- Job: closes the top of a toy robot's torso and carries its neck and two rear posts.
- Datum: midway between the two side plates and midway between the front and rear walls, x to the left, y to the back, in mm. All mating plates stand upright and are 2.3 to 2.7 thick; their tenons are 2.5 long. Neck and posts stand on top; the walls and side plates come from below.
- Side plates: outer faces at x = ±20, running from y = -19 to 32, with tabs at y = -19 to 9 and 21 to 27.
- Front wall at y = -13.75: tenons at x = 3 to 8 on both sides, and a slit for a 2.2 screw at x = 0.
- Rear wall at y = 13.75: one tenon, x = -6 to 6, with no screw.
- Neck at x = 0: feet at y = -9 to -4.5 and 2 to 10, screw slit at y = -1.5.
- Posts at x = ±6.25: tenons at y = 23.5 to 29.5, with no screws.
- Load: the robot, 2.5 N, lifted by its head. Indoor use, built without glue.
- 20,000 a year.

Seven upright tenons and four side tabs meet in this plate, so the fits are the real work. I cut it by laser from 2.5 mm plywood, which makes it flush with the tenons and gives square mortises without a tool.

The outline is 40 x 51 mm and covers the side plates' edges. Their tabs come up in notches along its sides.

Every closed mortise is 2.7 mm across the mating ply, to take the thickest sheet. Lengthwise there are three fits:

- The posts and the rear wall have no screw, so their mortises are 0.2 mm short and grip.
- The neck has a screw as well, so 0.1 mm is enough.
- The side tabs and the front wall's tenons only locate, and get 0.2 mm of play.

Two 2.4 mm holes pass the 2.2 mm screws into the neck's and front wall's slits. When the robot hangs by its head, the neck's screw pulls on the plate, and the front wall's screw and the rear tenon's grip hold the plate down.

CAD program (build123d, mm):

```python
"""Top plate."""

from build123d import *

PLY = 2.5
PRESS = 0.2  # a mortise that holds by itself is this much shorter than its tenon: twice the laser's scatter
SNUG = 0.1  # the same where a screw holds the joint
PLAY = 0.2  # a mortise that only locates is this much over, and so is every mortise across the ply, which runs from 2.3 to 2.7
CLEAR = 2.4
TORSO_W, TORSO_R = 40, 3
TORSO_FRONT, TORSO_BACK = -19, 32  # the side plates' edges
SIDE_X = (TORSO_W - PLY) / 2
WALL_GAP = 25  # between front and rear wall
WALL_Y = (WALL_GAP + PLY) / 2
WALL_FEET = [(-8, -3), (3, 8)]  # tenons on each side of a screw slit
REAR_CREST = (-6, 6)  # the rear wall's tenon in the top plate
SIDE_CRESTS = [(TORSO_FRONT, 9), (21, 27)]  # where the side plate comes up beside the top plate
NECK_FEET, NECK_SCREW_Y = [(-9, -4.5), (2, 10)], -1.5
POST_X = 6.25
POST_TENON = (23.5, 29.5)
RIGHT, LEFT = -1, 1
SIDES = (RIGHT, LEFT)


def outline(*corners):
    """A closed outline through (u, v), or (u, v, radius) where the corner is rounded."""
    with BuildSketch() as shape:
        with BuildLine():
            Polyline(*[c[:2] for c in corners], close=True)
        make_face()
        for u, v, radius in (c for c in corners if len(c) == 3):
            fillet(shape.vertices().sort_by_distance((u, v, 0))[0], radius)
    return shape.sketch


def mirrored(corners):
    """The corners of a whole outline from those of its right half."""
    return [*corners, *[(-u, *rest) for u, *rest in reversed(corners)]]


def about(middle, size=PLY):
    return middle - size / 2, middle + size / 2


def patch(us, vs, grow=0.0, mode=Mode.ADD):
    """A rectangle between two ranges."""
    with Locations((sum(us) / 2, sum(vs) / 2)):
        Rectangle(abs(us[1] - us[0]) + grow, abs(vs[1] - vs[0]) + grow, mode=mode)


def mortise(us, vs, fit=0.0):
    patch(us, vs, fit, Mode.SUBTRACT)


def tight_mortise(us, vs, grip=PRESS):
    """It grips on the tenon's cut edges, and has play across the ply."""
    wide, high = abs(us[1] - us[0]), abs(vs[1] - vs[0])
    with Locations((sum(us) / 2, sum(vs) / 2)):
        Rectangle(*((wide - grip, high + PLAY) if wide > high else (wide + PLAY, high - grip)), mode=Mode.SUBTRACT)


def holes(diameter, *places):
    with Locations(*places):
        Circle(diameter / 2, mode=Mode.SUBTRACT)


def deck_blank():
    add(outline(*mirrored([(TORSO_W / 2, TORSO_FRONT), (TORSO_W / 2, TORSO_BACK, TORSO_R)])))


with BuildPart() as plate:
    with BuildSketch():
        deck_blank()
        for s in SIDES:
            for crest in SIDE_CRESTS:
                mortise(about(s * SIDE_X), crest, PLAY)
            tight_mortise(about(s * POST_X), POST_TENON)
        for foot in WALL_FEET:
            mortise(foot, about(-WALL_Y), PLAY)
        tight_mortise(REAR_CREST, about(WALL_Y))
        for foot in NECK_FEET:
            tight_mortise(about(0), foot, SNUG)
        holes(CLEAR, (0, -WALL_Y), (0, NECK_SCREW_Y))
    extrude(amount=PLY / 2, both=True)

result = plate.part
```
